Where a lift-out dust box meets its suction duct, a seal must close a 1 mm gap. The box's face and the duct's soft flange are parallel and tilted 42 degrees from level, while the box is lowered straight down. From the centre of the opening, both have a 76 × 14 mm passage, and the flange is flat out to 85.6 × 23.6 mm. Dusty air passes at up to 6,000 Pa below the room's pressure. The owner takes the box out after most runs, and it must drop home by its own weight or a light push. The yearly quantity is 300,000.

Little force is available to close the joint, so the seal is soft foam, die cut from sheet. A sheet of 1.5 mm in the 1 mm gap is squeezed by a third, which takes up some unevenness. At about 4 kPa, 7 cm² of soft foam pushes back with 3 N, so a light push closes it.

Because the box comes down at a slant to the joint, the last 0.5 mm of squeeze brings 0.5 × tan 42° = 0.45 mm of sliding. The ring is therefore 3.5 mm wide, enough not to roll over, and is glued to the box, where it can be wiped and replaced.

Inside it measures 77.8 × 15.8 mm, 0.9 mm back from the passage on every side, so that its edge stays out of the stream of grit. Outside it is 84.8 × 22.8 mm, which keeps it 0.4 mm within the flange.

CAD program (CadQuery, mm):

```python
"""Inlet gasket."""

import cadquery as cq

PORT = (76, 14)
GASKET = 1.5


def port_ring(grow):
    return (
        cq.Workplane("XY")
        .rect(PORT[0] + 2 * grow, PORT[1] + 2 * grow)
        .extrude(GASKET)
        .edges("|Z")
        .fillet(4 + grow)
    )


result = port_ring(4.4).cut(port_ring(0.9))
```
